Grinding dust ruins linear ball bushes, so each bush housing on our grinding slide has an oiled felt ring at both ends. Your part holds the felt in. Datum: the axis of the 20 mm guide rod. The housing's end face measures 60 x 40 mm and has a 32 mm bore. The felt is 32 mm outside, 3 mm thick, and lies flush in it. M4 threads are at 22 mm left and right, 10 mm back from the axis. The housing's front face is screwed flat against another plate, so nothing may stand out past it. At both ends of its travel the slide stops against flat blocks on the rod, and your part is what touches them, with up to 1,000 N. Eighty a year.

Because this plate is also the stop, its outer face must be flat. I use countersunk M4 screws, which sink just below the surface. The countersinks are 2.35 mm deep, so 3 mm sheet is the thinnest common size that leaves some metal under the heads.

The 21 mm hole clears the rod by 0.5 mm all round, so metal never touches the ground surface, while the plate still covers 5.5 mm of the felt's width. It keeps nearly the full 60 x 40 mm of the housing's end, which spreads the 1,000 N widely. I take 1 mm off the width, so that each long edge stays 0.5 mm inside the housing and can't hold it off its mounting face.

Laser-cut 5052, countersunk, tumbled and anodised, is enough.

The model, in build123d:

```python
"""Wiper plate."""

from build123d import *

ROD_D = 20
BLOCK_L = 60
BLOCK_W = 40
WIPER_T = 3
WIPER_SCREWS = [(-22, 10), (22, 10)]
CLEAR = {3: 3.4, 4: 4.5, 5: 5.5, 6: 6.6, 8: 9, 12: 12.5}
X, Y, Z = Vector(1, 0, 0), Vector(0, 1, 0), Vector(0, 0, 1)
HIGH = (Align.CENTER, Align.CENTER, Align.MAX)


def at(point, way=Z, across=None):
    """A place whose z points along way."""
    return Plane(point, x_dir=across or (X if abs(way.X) < 0.9 else Y), z_dir=way).location


def spots(points, way=Z):
    return [at(point, way) for point in points]


def pierce(points, d):
    """Round holes in the open sketch."""
    with Locations(*points):
        Circle(d / 2, mode=Mode.SUBTRACT)


def lead_in(places, d, size=0.5):
    with Locations(*places):
        Cone(d / 2, d / 2 + size, size, align=HIGH, mode=Mode.SUBTRACT)


with BuildPart() as plate:
    with BuildSketch():
        RectangleRounded(BLOCK_L, BLOCK_W - 1, 2)
        pierce([(0, 0)], ROD_D + 1)
        pierce(WIPER_SCREWS, CLEAR[4])
    extrude(amount=WIPER_T)
    lead_in(spots([(x, y, WIPER_T) for x, y in WIPER_SCREWS]), CLEAR[4], 2.35)  # ISO 10642 M4

result = plate.part
```
